On the front of a dredging robot's steel valve box, pairs of plates carry the lifting hood. This is the outboard plate of a pair; its partner stands 44 mm inboard. 80 a year.

Zero is the box's front face, at the underside of its floor. The box offers a flat from 0 to 225 mm up. The hood's M20 pivot is 245 ahead and 44 up. The lift cylinder's M20 base pin is 210 ahead and 195 up, with a 42 mm boss round it on the outer face. A 6 mm cap joins the pair from the wall to 145 ahead, its top at 177. A crane sling needs a 30 mm eye, 75 ahead and 205 up; it is a loop of 4 mm polyester webbing that runs through this eye and on to the one on the box's other side.

The cylinder pulls the pair with up to 21.5 kN, pointing forward and 8 to 35° down, and pushes back along the same line with up to 12 kN; the pivot takes the reaction. The sling pulls 2.1 kN. Wet, gritty service.

Two pins, an eye and a wall all lie in one plane, so a single flat plate can join them. S355, 10 mm thick, is cut by laser and welded to the wall over 171 mm of height.

Each plate carries half the cylinder, 10.75 kN. On a 20 mm pin that is 10,750 / (20 × 10) = 54 MPa. The lobe round the base pin has a radius of 23, which leaves 12.9 mm beside the hole and room for the boss; the pivot's lobe has 28. With the pins' couple at 10.75 kN × 145 mm, the section at the wall sees about 32 MPa.

The eye stands above the cap, with 11 mm of metal round its hole. Square edges would cut the webbing under load, so after the laser a radius cutter rounds both edges of the hole to 5 mm, more than the webbing's thickness of 4. The rounds meet at the plate's middle and take 11 mm² off the section on each side: 2,100 / (2 × (11 × 10 − 11)) = 11 MPa. The loop turns from upright to level in the eye, so about 1,500 N of the pull is inward, at the top of the hole, and as much is upward, at the outer face, 5 mm from the plate's middle. 23 mm below the hole's top, where 27 mm of width is left beside the hole at the plate's middle and 15 mm at its faces, the two together bend the plate to at most 1,500 × (23 + 5) / (15 × 10² / 6) = 168 MPa, under half of the 355 MPa at which S355 yields. A chevron opening is cut through the middle, where the stress stays under 55 MPa.

The pin holes are 20.25 mm and are drilled in line through both plates after welding, because welding would pull finished holes out of line.

The model, in build123d:

```python
"""Outer bracket, seen from the side: the sketch's x is the robot's y, rearward, and its y the robot's z, up. The brief's zero lies at (-30, 316)."""

import math
from build123d import *

def polar(radius, angle, centre=(0, 0)):
    return centre[0] + radius * math.cos(math.radians(angle)), centre[1] + radius * math.sin(math.radians(angle))


def heading(a, b):
    return math.degrees(math.atan2(b[1] - a[1], b[0] - a[0]))


BOX_FRONT = -30
AUGER_Y, AUGER_Z, HOOD_LEAN = -632, 196, 22
BRACKET_T = 10
PIN_HOLE = 20.25
HOOD_PIVOT = (270, 286)
BASE_PIN = (-240, 511)


def on_robot(point):
    """(y, z) of a point of the hood."""
    return polar(math.hypot(*point), heading((0, 0), point) - HOOD_LEAN, (AUGER_Y, AUGER_Z))


PIVOT = on_robot(HOOD_PIVOT)
BRACKET_TOP, BRACKET_BOTTOM, BRACKET_WAIST, TOP_LOBE_R, PIVOT_LOBE_R = 493, 322, (-249, 440), 23, 28
CHEVRON = [(-128, 465, 3), (-166, 465, 3), (-208, 420, 3), (-183, 376, 3), (-145, 376, 3), (-170, 420, 3)]
EYE_AT, EYE_R, EYE_HOLE, EYE_EDGE_R = (-105, 521), 26, 30, 5  # the hole's edges are rounded for the webbing
BRACKET_CAP_FRONT = -175


def outline(corners):
    """A face through corners (x, y) or (x, y, radius)."""
    edges, ends = [], []
    for before, corner, after in zip(corners[-1:] + corners, corners, corners[1:] + corners[:1]):
        turn = (heading(corner, after) - heading(before, corner) + 180) % 360 - 180
        radius = corner[2] if len(corner) > 2 else 0
        back = radius * math.tan(math.radians(abs(turn) / 2))
        a, b = polar(back, heading(corner, before), corner), polar(back, heading(corner, after), corner)
        if radius:
            edges.append(Edge.make_tangent_arc(a, polar(1, heading(before, corner)), b))
        ends.append((a, b))
    edges += [Edge.make_line(p[1], q[0]) for p, q in zip(ends, ends[1:] + ends[:1]) if math.dist(p[1], q[0]) > 1e-6]
    face = Face(Wire(edges))
    return face if face.normal_at().Z > 0 else -face


def round_holes(points, d):
    return [Face(Wire.make_circle(d / 2, Plane((*p, 0)))) for p in points]


eye = True

upper, lower = polar(TOP_LOBE_R, 200, BASE_PIN), polar(PIVOT_LOBE_R, 150, PIVOT)
keel = polar(PIVOT_LOBE_R, 268, PIVOT)
with BuildPart() as part:
    with BuildSketch():
        with BuildLine():
            ThreePointArc(polar(TOP_LOBE_R, 40, BASE_PIN), polar(TOP_LOBE_R, 120, BASE_PIN), upper)
            ThreePointArc(upper, BRACKET_WAIST, lower)
            ThreePointArc(lower, polar(PIVOT_LOBE_R, 210, PIVOT), keel)
            Polyline(keel, (BOX_FRONT, BRACKET_BOTTOM), (BOX_FRONT, BRACKET_TOP), (BRACKET_CAP_FRONT, BRACKET_TOP))
            TangentArc((BRACKET_CAP_FRONT, BRACKET_TOP), polar(TOP_LOBE_R, 40, BASE_PIN), tangent=(-1, 0))
        make_face()
        if eye:
            add(outline([(EYE_AT[0] - EYE_R - 14, BRACKET_TOP - 1), (EYE_AT[0] + EYE_R + 14, BRACKET_TOP - 1), (EYE_AT[0] + EYE_R, BRACKET_TOP + 6, 8),
                         (EYE_AT[0] + EYE_R, EYE_AT[1] + EYE_R, EYE_R), (EYE_AT[0] - EYE_R, EYE_AT[1] + EYE_R, EYE_R), (EYE_AT[0] - EYE_R, BRACKET_TOP + 6, 8)]))
            add(round_holes([EYE_AT], EYE_HOLE), mode=Mode.SUBTRACT)
        add(outline(CHEVRON), mode=Mode.SUBTRACT)
        add(round_holes([BASE_PIN, PIVOT], PIN_HOLE), mode=Mode.SUBTRACT)
    extrude(amount=BRACKET_T)
    if eye:  # the two rounds all but meet at the plate's middle
        fillet(part.edges().filter_by(GeomType.CIRCLE).filter_by(lambda edge: abs(edge.radius - EYE_HOLE / 2) < 0.01), EYE_EDGE_R - 0.02)

result = part.part
```
